The fixed lower half of a telescopic column that carries a trainer's arm cranks and screen. 800 a year.

Distances run down from the top mouth; "front" is away from the user.
- A 40 mm square tube slides inside on plastic guides 208 long, held by 6 mm pegs at 26, front and back.
- Locking pin with a 12 mm thread, which runs in a tapped block 12.7 thick, welded on outside: front, at 40. M5 stop screw: user's side, at 15.
- Two plates, 60 apart, clamp the flanks with M8 bolts at 256 (12 to the front of the axis) and 221 (11 to the user's side). An M5 screw holds an inner nut plate at 244, 11 to the user's side.
- Below lies a round housing, radius 154, its axis 400 down and 74 to the user's side.

Bending at the foot reaches 250 N m, front to back.

The plates fix 60 mm across the flanks. Front to back I choose 50, so a stock 60 x 50 x 2 tube in S235 leaves 3 mm for guides in front and behind and 8 mm at the sides. Its section modulus in the loaded direction is 6.6 cm³, so 250 N m gives 38 MPa.

The foot is sawn at 30°. That follows the round housing with a gap of about 2 to 5 mm, where a square cut would leave a wedge open or run into it.

The M8 holes are 8.1 mm, close to the bolts, because any slack there would show as sway at the arm cranks. They lie in the flanks, near the bending axis. The pin passes a 13 mm hole, and the stop screw gets a 6.4 mm hole for a pressed-in nut. There is also a 6 mm drain hole low in the front.

The part in FreeCAD (millimetres):

```python
"""Outer column. The origin lies on the round housing's axis: X toward the user, Y up the column, with the top mouth at y = 400."""

import math
import FreeCAD as App
import Part
from FreeCAD import Vector

CLINCH_HOLE = {4: 5.4, 5: 6.4}
CLEAR = {3: 3.4, 4: 4.5, 5: 5.5, 6: 6.6, 8: 9, 10: 11}
TUBE_WALL = 2
COLUMN_X = -74
OUTER_W = 60
OUTER_H = 50
OUTER_FOOT = 137
OUTER_MITRE = 30
OUTER_TOP = 400
COLUMN_BOLTS = [(-86, 144), (-63, 179)]
COLUMN_BOLT_HOLE = 8.1
KEEPER_SCREW = (-63, 156)
KNOB_Y = 360
STOP_Y = 385


def tan(angle):
    return math.tan(math.radians(angle))


def rounded_bar(w, h, length, radius):
    """A bar along Y from the origin, w in X and h in Z, with its long edges rounded."""
    bar = Part.makeBox(w, length, h, Vector(-w / 2, 0, -h / 2))
    return bar.makeFillet(radius, [e for e in bar.Edges if e.BoundBox.YLength > length / 2])


def box_tube(w, h, wall, length):
    outside = rounded_bar(w, h, length, 2 * wall)
    inside = rounded_bar(w - 2 * wall, h - 2 * wall, length, wall)
    return outside.cut(inside)


DRAIN_Y = 148
PEG_Y = 374
DRAIN_D = 6
KNOB_HOLE = 13


def make_outer_column():
    tube = box_tube(OUTER_H, OUTER_W, TUBE_WALL, OUTER_TOP - 100).translated(Vector(COLUMN_X, 100, 0))

    # Mitred foot
    reach = OUTER_H / 2 + 5
    rise = reach * tan(OUTER_MITRE)
    z = -OUTER_W / 2 - 5
    below = Part.makePolygon([
        Vector(COLUMN_X - reach, 90, z),
        Vector(COLUMN_X + reach, 90, z),
        Vector(COLUMN_X + reach, OUTER_FOOT + rise, z),
        Vector(COLUMN_X - reach, OUTER_FOOT - rise, z),
        Vector(COLUMN_X - reach, 90, z),
    ])
    tube = tube.cut(Part.Face(below).extrude(Vector(0, 0, OUTER_W + 10)))

    holes = []
    for places, d in ((COLUMN_BOLTS, COLUMN_BOLT_HOLE), ([KEEPER_SCREW], CLEAR[5])):
        for x, y in places:
            holes.append(Part.makeCylinder(d / 2, OUTER_W + 10, Vector(x, y, z)))
    for x, y, d in ((-1, KNOB_Y, KNOB_HOLE), (-1, DRAIN_Y, DRAIN_D), (-1, PEG_Y, DRAIN_D), (1, PEG_Y, DRAIN_D), (1, STOP_Y, CLINCH_HOLE[5])):
        start = Vector(COLUMN_X + x * OUTER_H / 2 - 5, y, 0)
        holes.append(Part.makeCylinder(d / 2, 10, start, Vector(1, 0, 0)))
    for hole in holes:
        tube = tube.cut(hole)
    return tube


result = make_outer_column()
Part.show(result)
```
